The protective cage of a tracked mower stands on four legs of steel tube, 28 mm outside with a 2 mm wall, each ending square on a 4 mm steel flange. An M10 × 20 bolt comes up through the flange on the leg's axis, and something in the tube's end has to receive it. If the machine, estimated at 392 kg, is ever hung from its cage, one leg may have to carry all of it, about 3.8 kN. The cage is removed for engine work, so the thread will be used again and again. Yearly need: 800.

A loose nut inside the tube couldn't be held with a spanner, so the leg gets a threaded end of its own. It is a short ring turned from S235 bar and tapped M10, which can be welded to the mild steel tube.

The tube's bore is 24 mm. At 23.8 mm the plug drops in without force and still centres the thread on the leg.

The bolt is 20 mm long and loses 4 mm in the flange, so I make the plug 16 mm long and use all the thread that is left. That is 1.6 times the diameter, enough for a thread in soft steel that is often undone. At 3.8 kN the bolt's 58 mm² stress area sees 66 MPa. Chamfers of 0.5 mm on all edges but the outer one at the foot lead the plug into the tube and the bolt into the thread.

For the weld, the outer chamfer at the foot is 2 mm. The plug can be welded only at the leg's open end, and the seam has to be ground flush so that the leg stands square on the flange. All that is sure to stay is the ring that fills the chamfer. At 0.5 mm deep it would have about 38 mm² and see 100 MPa at 3.8 kN. S235 yields in shear at about 136 MPa, so that is too little to hang a machine from. At 2 mm the ring has about 151 mm², which brings the weld down to 25 MPa. The end with the large chamfer faces the flange.

The part in FreeCAD (millimetres):

```python
"""Cage plug."""

import FreeCAD as App
import Part
from FreeCAD import Vector

CAGE_D = 28
TUBE_WALL = 2
WELD_CHAMFER = 2  # at the plug's foot, which faces the flange; the weld fills it and is ground flush


def spin(profile):
    """Revolves corners (radius, z) about z."""
    points = [Vector(r, 0, z) for r, z in profile]
    face = Part.Face(Part.makePolygon(points + points[:1]))
    return face.revolve(Vector(0, 0, 0), Vector(0, 0, 1), 360)


def ring(d, bore, length, edge=0.5, foot=0.5):
    """Half section of a chamfered ring; foot is the outer chamfer at z = 0."""
    r, b = d / 2, bore / 2
    return [(b + edge, 0), (r - foot, 0), (r, foot), (r, length - edge), (r - edge, length), (b + edge, length), (b, length - edge), (b, edge)]


def make_cage_plug():
    return spin(ring(CAGE_D - 2 * TUBE_WALL - 0.2, 10, 16, foot=WELD_CHAMFER))


result = make_cage_plug()
Part.show(result)
```
